- Draws a sprung door bullet. 3,000 a year.
- Datum: bullet's rear face at rest (x = 0, positive away from the bullet), centreline y = 0, bullet axis z = 0.
- Bullet: 20 mm in diameter, tapped M6. A 13 mm coil spring on the same axis pushes the carrier toward it with up to 10 N, from a fixed seat at x = 24.
- Drive: two 7 mm pins at x = 73.5, y = ±14 move 12 mm in +x and take the carrier along. It must also run 14 mm in +x without them.
- Free layer: z = 13.1 to 15.4.
- In that layer: fixed 11 mm rivet heads at x = 65.5 and 99.5, y = 0; and a handle tongue 30 mm wide, at x = 35.5 to 38.5 at rest, moving with the pins.
- Two link toes end under the layer near x = 87, y = ±17, and must not lift.
- A lock cam begins at x = 109.5.

The bullet's axis and the free layer are 13 mm apart, so the part is a flat plate with one end folded down. It is 2 mm S235, which leaves 0.3 mm in the layer, laser-cut, folded, tumbled and zinc-plated. The 20 mm wide tab has a 6.6 mm hole for the bullet's screw, and its inner face seats the spring.

Two slots, 21 x 7.3 mm, ride on the drive pins. At rest the pins stand at the slots' far ends, so they pull at once, yet the carrier can run in 14 mm alone.

The other openings follow from the same travel: 13 mm wide slots round the rivet heads, and a 21 x 33 mm window round the tongue. The last slot runs out through the end and leaves a fork 44 mm wide, whose prongs lie over the link toes. The fork ends at x = 93.5, so it stays 2 mm short of the cam when pushed in.

The model, in FreeCAD:

```python
"""Bullet carrier.

x runs from the middle of the handle, z from the door's front into the door; the brief's datum lies at x = -95.5, z = 18.
"""

import math

import FreeCAD as App
import Part
from FreeCAD import Vector

PLATE = 2
MEET_GAP = 5
HANDLE_X = 114
PAN_DEPTH = 25
PIVOT_X = -52
PADDLE_T = 3
EAR_R = 8
TONGUE_W = 30
LOCK_X = 42
CAM_L = 28
STROKE, ENGAGE, PLAY = 12, 9, 0.3
LOST_MOTION = STROKE + 2  # each bullet can be pushed in so far on its own, so a locked door slams shut
BULLET_L = 30
BULLET_Z = 18
GUIDE_X = (-30, 4)
STUD_HEAD = 2
PLATE_Z = PAN_DEPTH + STUD_HEAD  # front of the fixed plate on which the drive slides
SLIDE_Z = PLATE_Z + PLATE + 0.1
RIVET_HEAD = 11
RIVET_D = 7
RIVET_GRIP = 2.3
UPPER_Z = SLIDE_Z + (PLATE + RIVET_GRIP) / 2  # centres the carrier's plate in the free layer
SLIDE_W = 44
TAB_W = 20
TAB_Z = 8
CARRIER_X, CARRIER_PINS = BULLET_L - ENGAGE - MEET_GAP / 2 - HANDLE_X, [(-22, s * 14) for s in (-1, 1)]

back, heel, window = UPPER_Z + PLATE, PIVOT_X - EAR_R - LOST_MOTION - 1, LOST_MOTION + 2 * PADDLE_T + 1
start, end = heel - 8, LOCK_X - CAM_L - LOST_MOTION - 2


def rounded_plate(x, length, width, radius):
    """Plate from x onwards, centred on y = 0, with rounded corners."""
    box = Part.makeBox(length, width, PLATE, Vector(x, -width / 2, UPPER_Z))
    corners = [e for e in box.Edges if abs(e.Vertexes[0].Z - e.Vertexes[1].Z) > PLATE / 2]
    return box.makeFillet(radius, corners)


def slot(x, y, length, width):
    """Slot along x, centred on (x, y), through the plate."""
    r = width / 2
    a = length / 2 - r
    z = UPPER_Z
    outline = [
        Part.LineSegment(Vector(x - a, y - r, z), Vector(x + a, y - r, z)),
        Part.Arc(Vector(x + a, y - r, z), Vector(x + a + r, y, z), Vector(x + a, y + r, z)),
        Part.LineSegment(Vector(x + a, y + r, z), Vector(x - a, y + r, z)),
        Part.Arc(Vector(x - a, y + r, z), Vector(x - a - r, y, z), Vector(x - a, y - r, z)),
    ]
    return Part.Face(Part.Wire([c.toShape() for c in outline])).extrude(Vector(0, 0, PLATE))


# Tab folded square, with an inside radius of one thickness
bend_x, bend_z = CARRIER_X + 2 * PLATE, back - 2 * PLATE
diagonal = math.sqrt(0.5)
points = [
    Vector(x, -TAB_W / 2, z)
    for x, z in (
        (start, back),
        (bend_x, back),
        (bend_x - 2 * PLATE * diagonal, bend_z + 2 * PLATE * diagonal),
        (CARRIER_X, bend_z),
        (CARRIER_X, TAB_Z),
        (CARRIER_X + PLATE, TAB_Z),
        (CARRIER_X + PLATE, bend_z),
        (bend_x - PLATE * diagonal, bend_z + PLATE * diagonal),
        (bend_x, UPPER_Z),
        (start, UPPER_Z),
    )
]
profile = [
    Part.LineSegment(points[0], points[1]),
    Part.Arc(points[1], points[2], points[3]),
    Part.LineSegment(points[3], points[4]),
    Part.LineSegment(points[4], points[5]),
    Part.LineSegment(points[5], points[6]),
    Part.Arc(points[6], points[7], points[8]),
    Part.LineSegment(points[8], points[9]),
    Part.LineSegment(points[9], points[0]),
]
tab = Part.Face(Part.Wire([c.toShape() for c in profile])).extrude(Vector(0, TAB_W, 0))

opening = rounded_plate(heel, window, TONGUE_W + 3, 1)

carrier = rounded_plate(start, end - start, SLIDE_W, 2).cut(opening)
for x, y in CARRIER_PINS:
    carrier = carrier.cut(slot(x - LOST_MOTION / 2, y, LOST_MOTION + RIVET_D, RIVET_D + PLAY))
for x in GUIDE_X:
    carrier = carrier.cut(slot(x - LOST_MOTION / 2, 0, LOST_MOTION + RIVET_HEAD + 2, RIVET_HEAD + 2))
carrier = carrier.fuse(tab).removeSplitter()

bullet_hole = Part.makeCylinder(6.6 / 2, 2 * PLATE, Vector(CARRIER_X, 0, BULLET_Z), Vector(1, 0, 0))

result = carrier.cut(bullet_hole)
Part.show(result)
```
